Needed 100,000 times a year, this cover shuts a tube box, shows which places are filled, and swings right back on its base. Measured from the box's middle at the seating plane, the base offers a lip 138 mm square and 4.5 mm high, tapering 4°; a row of hooks 122 mm long, bored 2.8 mm on an axis 74.25 mm behind, 3 mm high above it, closed 1.2 mm from each end, with 4 mm gaps at ±22, ±44 and ±55 mm and a 3.5 mm gap at 0; and a catch 22 mm wide, its nose 74.9 mm in front and its underside 2.5 mm down, falling 20° inward. Vials stand 18.7 mm high, leaning caps reach 69 mm out, a box above brings 25 N and a ridge 125 mm square by 0.7 mm, a push on the folded-back lid puts 100 N on the hinge, fingers give 15 N, and it meets −80 °C and 121 °C steam.

The latch must spring and the cover must survive steam, which points to PP; left natural, it should show the caps, though milkily. It is injection moulded, with two side cores to free the latch's barb.

- **Top:** the ceiling is 18.9 mm above the seat, 0.2 mm over a vial. The 1.8 mm window is sunk 0.8 mm, so the ridge above clears it and the border takes the 25 N.
- **Skirt:** it is rebated to give the lip 0.5 mm a side. A 30° lead-in starting 70.5 mm out stands leaning tubes up.
- **Latch:** a tab 25 mm wide and 1.8 mm thick carries a 2.5 mm barb that overlaps the nose by 2.0 mm. Its 35° ramp bends the tab on shutting. The finger force is to be tested.
- **Hinge:** a 2.6 mm pin runs through seven 3 mm knuckles, one for each gap. A rail 9 mm high, coved round the hooks, stiffens the rear wall against the 100 N.

The model, in FreeCAD:

```python
"""Lid, shut on its box. The origin is in the box's middle at the bench, 32.5 mm below the seating plane; the front faces -Y."""

import FreeCAD as App
import Part
from FreeCAD import Vector
from math import atan2, cos, degrees, radians, tan

WALL, RIB = 1.5, 1.2
DRAFT, LEAST_DRAFT = 1, 0.5
HEIGHT = 54
SEAT_Z = 32.5  # the lid's rim, the hinge axis and the main parting of both moulds
EDGE_R, ROOT_R = 0.8, 0.5
LIP_H = 4.5  # stands inside the lid's skirt with 0.5 a side, for the shrinkage of two mouldings
LID_W, LID_R, LID_DRAFT, LID_EDGE_R = 142, 5, 4, 2.5  # at the rim
LID_WALL = 2  # stiff enough to back the latch
RIM_T, LEAD_IN = 0.5, 30  # the rim passes outside the caps of leaning tubes, and its lead-in stands them up
WINDOW_W, WINDOW_R, WINDOW_DEPTH, WINDOW_DRAFT = 127, 2, 0.8, 30
WINDOW_T = 1.8
TAB_W, TAB_T, TAB_Y, TAB_ROOT_Z, TAB_END_Z = 25, 1.8, -77.2, 41, 23
ROOF_SLOPE, KNEE_R = 32, 2.5
PIP_X, PIP_Y, PIP_R, PIP_H = 7.5, -74.2, 1, 0.25
BARB_Z, BARB_DEPTH, BARB_LAND, BARB_RAMP, HOLD_SLOPE = 29, 2.5, 0.5, 35, 20
HINGE_L, HINGE_OFF = 122, 3.25  # the band along the rear seam; from the skirt to the axis
PIN_D = 2.6
STUB_TAPER = 4
KNUCKLE_XS = (-55, -44, -22, 0, 22, 44, 55)  # closer near the lid's side walls, which bring the load
KNUCKLE_W, KNUCKLE_R = 3, 2.3
COVE_ARC, RAIL_KNEE, RAIL_H = 60, 5, 9  # a rail stiffens the lid's rear wall behind the knuckles
SIDE_PLAY = 0.5

X, Z = Vector(1, 0, 0), Vector(0, 0, 1)


def rise(run, angle):
    return run * tan(radians(angle))


LIP_Z = SEAT_Z + LIP_H
CEILING_Z = HEIGHT - WINDOW_DEPTH - WINDOW_T
SKIRT_Y = -LID_W / 2
LEG_Y = TAB_Y + TAB_T  # inner face of the latch's leg
HINGE_Y = LID_W / 2 + HINGE_OFF
COVE_EDGE = App.Rotation(X, -COVE_ARC).multVec(Vector(0, -HINGE_OFF, 0))  # from the axis
HINGE = Vector(0, HINGE_Y, SEAT_Z)  # middle of the hinge axis


def roof_z(y):
    """Height of the latch's sloping roof."""
    return TAB_ROOT_Z + rise(y - SKIRT_Y, ROOF_SLOPE)


def polygon(points):
    """A flat face with straight sides."""
    return Part.Face(Part.makePolygon(points + points[:1]))


def extrude_both(section, length):
    """A section on the plane x = 0, extruded half the length to each side."""
    return section.translated(Vector(-length / 2, 0, 0)).extrude(Vector(length, 0, 0))


def leaning_ends(length, angle):
    """A large block to trim a bar with. Its ends are the length apart at the seat and lean in above it."""
    low, high = (length / 2 - rise(z - SEAT_Z, angle) for z in (0, HEIGHT))
    section = polygon([Vector(-low, -LID_W, 0), Vector(low, -LID_W, 0),
                       Vector(high, -LID_W, HEIGHT), Vector(-high, -LID_W, HEIGHT)])
    return section.extrude(Vector(0, 2 * LID_W, 0))


def drafted(corners, height, angle):
    """A block that narrows upward from z = 0, on anticlockwise corners (x, y, radius). Round corners become cones."""
    spread = -rise(height, angle)
    points = [Vector(x, y, 0) for x, y, radius in corners]
    bottom, top, cones = [], [], []
    for i, (x, y, radius) in enumerate(corners):
        point = points[i]
        a = (point - points[i - 1]).cross(Z).normalize()  # outward normals of the sides that meet here
        b = (points[(i + 1) % len(points)] - point).cross(Z).normalize()
        mitre = (a + b) * (1 / (1 + a.dot(b)))
        if radius:
            centre = point - mitre * radius
            bottom += [centre + a * radius, centre, centre + b * radius]
            top += [centre + a * (radius + spread), centre, centre + b * (radius + spread)]
            cone = Part.makeCone(radius, radius + spread, height, centre, Z, degrees(a.getAngle(b)))
            cone.rotate(centre, Z, degrees(atan2(a.y, a.x)))
            cones.append(cone)
        else:
            bottom.append(point)
            top.append(point + mitre * spread)
    top = [point + Z * height for point in top]
    faces = [polygon([bottom[i - 1], bottom[i], top[i], top[i - 1]]) for i in range(len(bottom))]
    faces += [polygon(bottom[::-1]), polygon(top)]
    core = Part.makeSolid(Part.makeShell(faces))
    return core.multiFuse(cones).removeSplitter()


def tapered(width, radius, start, end, angle, depth=None):
    """A block with round corners, square unless it has a depth, that narrows from the height start to the height end."""
    x, y = width / 2, (depth or width) / 2
    block = drafted([(-x, -y, radius), (x, -y, radius), (x, y, radius), (-x, y, radius)], abs(end - start), angle)
    place = App.Placement(Vector(0, 0, start), App.Rotation(X, 180 if end < start else 0))
    return block.transformed(place.toMatrix())


def fillet_top(block, z, radius):
    """Rounds the edges at the height z."""
    return block.makeFillet(radius, [e for e in block.Edges if abs(e.CenterOfMass.z - z) < 0.01])


def lid_room():
    """The inside, with a flat ceiling. The skirt is rebated for the base's lip, with a lead-in at each step."""
    room = tapered(LID_W - 2 * LID_WALL, LID_R - LID_WALL, SEAT_Z, CEILING_Z, LID_DRAFT)
    room = fillet_top(room, CEILING_Z, ROOT_R)
    room = room.fuse(tapered(LID_W - 2 * WALL, LID_R - WALL, SEAT_Z, LIP_Z, LID_DRAFT)).removeSplitter()
    step = WALL + rise(LIP_H, LID_DRAFT)
    room = room.fuse(tapered(LID_W - 2 * step, LID_R - step, LIP_Z, LIP_Z + WALL, LEAD_IN)).removeSplitter()
    # the rear rim keeps its full wall for the hinge
    rim = tapered(LID_W - 2 * RIM_T, LID_R - RIM_T, SEAT_Z, SEAT_Z + 2 * WALL, LEAD_IN, depth=LID_W - 2 * (RIM_T + WALL))
    return room.fuse(rim.translated(Vector(0, -WALL, 0))).removeSplitter()


def latch_throat():
    """The room inside the latch, round its barb. It widens toward both ends, where the side cores leave."""
    root_y = SKIRT_Y - rise(TAB_ROOT_Z - SEAT_Z, LEAST_DRAFT)
    knee, root = ((y, roof_z(y) - TAB_T / cos(radians(ROOF_SLOPE))) for y in (LEG_Y, root_y))
    tip_y, tip_z = LEG_Y + BARB_DEPTH, BARB_Z - BARB_LAND
    barb = [(LEG_Y, BARB_Z + rise(BARB_DEPTH, HOLD_SLOPE)), (tip_y, BARB_Z), (tip_y, tip_z),
            (LEG_Y, tip_z - rise(BARB_DEPTH, 90 - BARB_RAMP))]
    corners = [(*root, EDGE_R), (*knee, EDGE_R)]
    corners += [(y, z, 0) for y, z in barb + [(LEG_Y, 0), (0, 0), (0, SEAT_Z), (SKIRT_Y, SEAT_Z)]]
    half = drafted(corners, TAB_W, -LEAST_DRAFT)
    upright = half.fuse(half.mirror(Vector(0, 0, 0), Z)).removeSplitter()
    turn = App.Placement(Vector(0, 0, 0), App.Rotation(Vector(1, 1, 1), 120))  # x to y, y to z, z to x
    return upright.transformed(turn.toMatrix())


def latch_tab():
    """A sloping roof with two pips, and a hanging leg."""
    inside = SKIRT_Y + RIB
    knee_y = TAB_Y + rise(roof_z(TAB_Y) - TAB_END_Z, LEAST_DRAFT)
    knee, tip = Vector(0, knee_y, roof_z(knee_y)), Vector(0, TAB_Y, TAB_END_Z)
    side = polygon([Vector(0, inside, roof_z(inside)), knee, tip, Vector(0, inside, TAB_END_Z)])
    tab = extrude_both(side, 2 * TAB_W)
    for corner, radius in ((knee, KNEE_R), (tip, ROOT_R)):
        tab = tab.makeFillet(radius, [e for e in tab.Edges if e.CenterOfMass.distanceToPoint(corner) < 0.01])
    tab = tab.common(leaning_ends(TAB_W, DRAFT))
    tab = tab.cut(latch_throat())
    roof = App.Placement(Vector(0, PIP_Y, roof_z(PIP_Y)), App.Rotation(X, ROOF_SLOPE))
    pips = [Part.makeSphere(PIP_R, Vector(x, 0, PIP_H - PIP_R)).transformed(roof.toMatrix()) for x in (-PIP_X, PIP_X)]
    return tab.multiFuse(pips).removeSplitter()


def hinge_pins():
    """The pin and its knuckles, on a rail that is coved round the hooks."""
    wall, stub, end = -HINGE_OFF - RIB, KNUCKLE_XS[-1] + KNUCKLE_W / 2, HINGE_L / 2 - RIB - SIDE_PLAY
    knee = HINGE + Vector(0, COVE_EDGE.y - rise(RAIL_KNEE - COVE_EDGE.z, LID_DRAFT), RAIL_KNEE)
    foot = HINGE + Vector(0, wall, 0)

    cove_start, cove_end = HINGE + Vector(0, -HINGE_OFF, 0), HINGE + COVE_EDGE
    cove_middle = HINGE + App.Rotation(X, -COVE_ARC / 2).multVec(Vector(0, -HINGE_OFF, 0))
    cove = Part.Arc(cove_start, cove_middle, cove_end).toShape()
    outline = Part.makePolygon([cove_end, knee, HINGE + Vector(0, wall, RAIL_H), foot, cove_start])
    rail = extrude_both(Part.Face(Part.Wire([cove] + outline.Edges)), 2 * HINGE_L)
    rail = rail.common(leaning_ends(HINGE_L, LID_DRAFT))

    end_r = PIN_D / 2 - rise(end - stub, STUB_TAPER)
    profile = [(-end, 0), (end, 0), (end, end_r), (stub, PIN_D / 2), (-stub, PIN_D / 2), (-end, end_r)]
    pin = polygon([HINGE + Vector(x, r, 0) for x, r in profile]).revolve(HINGE, X, 360)

    back = HINGE + Vector(0, -KNUCKLE_R, 0)
    front = HINGE + App.Rotation(X, -45).multVec(Vector(0, 0, KNUCKLE_R))
    nose = Part.Arc(back, HINGE + Vector(0, 0, -KNUCKLE_R), front).toShape()
    outline = Part.makePolygon([front, knee, foot, back])
    knuckle = extrude_both(Part.Face(Part.Wire([nose] + outline.Edges)), KNUCKLE_W)
    knuckles = [knuckle.translated(Vector(x, 0, 0)) for x in KNUCKLE_XS]
    return rail.multiFuse([pin] + knuckles).removeSplitter()


lid = tapered(LID_W, LID_R, SEAT_Z, HEIGHT, LID_DRAFT)
lid = fillet_top(lid, HEIGHT, LID_EDGE_R)
lid = lid.cut(tapered(WINDOW_W, WINDOW_R, HEIGHT, HEIGHT - WINDOW_DEPTH, WINDOW_DRAFT))
lid = lid.fuse(latch_tab()).removeSplitter()
lid = lid.fuse(hinge_pins()).removeSplitter()
lid = lid.cut(lid_room()).removeSplitter()

result = lid
Part.show(result)
```
